- Holds a lithium pack under a robot car's deck; a teacher must see the pack's condition through it.
- Datum: the plane of the posts' lower ends, at the car's middle; x left, y to the tail, z up, in mm.
- Six M3-threaded posts, 5.5 across flats: (±12, −39), (±12, 39), (±26, 83).
- Pack: 37 wide, 68 long, 19 thick, 96 g, stuck down with black tape 1.4 thick, 18 wide and 58 long. The deck is at z = 22; its slanted tail walls hang to z = −1, 4.8 from the middles of the posts at (±26, 83).
- Motor parts stand in to x = ±23.5 near y = ±29; screw tips to x = ±20 at y = ±37. The pack must not touch them.
- Knocks of 10 g. The floor is at z = −21; keep 10 clear.
- 4,000 a year, indoors.

The pack has to be seen, so the cover is clear acrylic, 3 mm thick, laser-cut and bent hot along two lines. The tape hides the flat of the pack's underside; 9.5 mm of the pack shows on each side of it.

The bends raise a wall on each side, 62 mm long and 14 mm above the plate. The walls stand 38 mm apart inside, 0.5 mm clear of the pack on each side, and keep it off the motors. Outside they reach x = ±22, which leaves 1.5 mm to the nearest motor part. They stop at y = ±31, before the screw tips.

At y = ±39 the plate has rounded ears that reach only x = ±17, inside those tips. The four posts there also stop the pack endways. The tail end widens to its own two posts, with 4 mm fillets in the corners. Its ends have a radius of 4.3 mm, which leaves 0.5 mm to the deck's tail walls.

Acrylic cracks first from sharp inner corners, and fillets at the tail alone would leave ten of them: six beside the ears at y = ±39 and four at the walls' ends. Those beside the ears have 1 mm fillets. At the walls' ends a fillet would lie in the bend, so a slot 2 mm wide with a round end is cut there, 1.5 mm into the plate's edge.

A 10 g knock makes the pack press with 9.4 N, through the tape, on the middle 58 mm of the 78 mm between posts. That is 115 N mm on the flat plate's modulus of 48 mm³, or 2.4 MPa. Between the slots at the walls' ends the plate is 29 mm wide; there it is 33 N mm on 43.5 mm³, or 0.8 MPa.

CAD program (OpenSCAD, mm):

```openscad
// Battery cover. z = 0 is the plate's underside, 3 mm below the posts' lower ends.

$fn = 96;

SIDES = [1, -1];
CLEAR_M3 = 3.4;
COVER_T = 3;
COVER_HALF = 16;
COVER_WALL = [62, 14];  // length and height of the walls that keep the pack off the motors
COVER_BEND_R = 3;
CORNER_R = 1;  // acrylic cracks from sharp inner corners
RELIEF_DEPTH = 1.5;
BAY_POST = [12, 39];  // the bay's posts are the pack's end stops
BAY_EAR_R = 5;
TAIL_POST = [26, 83];
TAIL_EAR_R = 4.3;
TAIL_FILLET_R = 4;
COVER_POSTS = [for (p = [[BAY_POST.x, -BAY_POST.y], TAIL_POST, BAY_POST], s = SIDES) [s * p.x, p.y]];

length = COVER_WALL[0];
height = COVER_WALL[1];
outside = COVER_BEND_R + COVER_T;
top = outside + height - COVER_BEND_R;
eps = 1;

// Slot along x, with its end arcs centred at -half and half
module slot(half, r) {
    hull()
        for (s = SIDES)
            translate([s * half, 0]) circle(r);
}

// Rounds the inner corners only
module fillet_inner(r) {
    offset(r = -r) offset(delta = r) children();
}

module cover_face() {
    difference() {
        fillet_inner(CORNER_R) {
            fillet_inner(TAIL_FILLET_R) {
                translate([-COVER_HALF, -BAY_POST.y])
                    square([2 * COVER_HALF, BAY_POST.y + TAIL_POST.y]);
                translate([0, TAIL_POST.y]) slot(TAIL_POST.x, TAIL_EAR_R);
            }
            for (s = SIDES)
                translate([0, s * BAY_POST.y]) slot(BAY_POST.x, BAY_EAR_R);
        }
        // round relief at the walls' ends
        for (a = SIDES, b = SIDES)
            translate([a * COVER_HALF, b * (length / 2 + CORNER_R)])
                slot(RELIEF_DEPTH - CORNER_R, CORNER_R);
        for (p = COVER_POSTS)
            translate(p) circle(d = CLEAR_M3);
    }
}

// Bend and wall on the +x side, seen along y
module wall_profile() {
    translate([COVER_HALF, outside]) {
        intersection() {
            difference() {
                circle(outside);
                circle(COVER_BEND_R);
            }
            translate([0, -outside]) square(outside);
        }
        translate([COVER_BEND_R, 0]) square([COVER_T, height - COVER_BEND_R]);
    }
}

// Both walls, joined by the strip of plate between them
module walls() {
    intersection() {
        rotate([90, 0, 0])
            linear_extrude(length + 2 * eps, center = true) {
                translate([-COVER_HALF, 0]) square([2 * COVER_HALF, COVER_T]);
                wall_profile();
                mirror([1, 0]) wall_profile();
            }
        // side view with the walls' upper corners rounded
        rotate([90, 0, 90])
            linear_extrude(2 * (COVER_HALF + outside + eps), center = true)
                hull() {
                    translate([-length / 2, -eps]) square([length, eps]);
                    translate([0, top - COVER_BEND_R])
                        slot(length / 2 - COVER_BEND_R, COVER_BEND_R);
                }
    }
}

union() {
    linear_extrude(COVER_T) cover_face();
    walls();
}
```
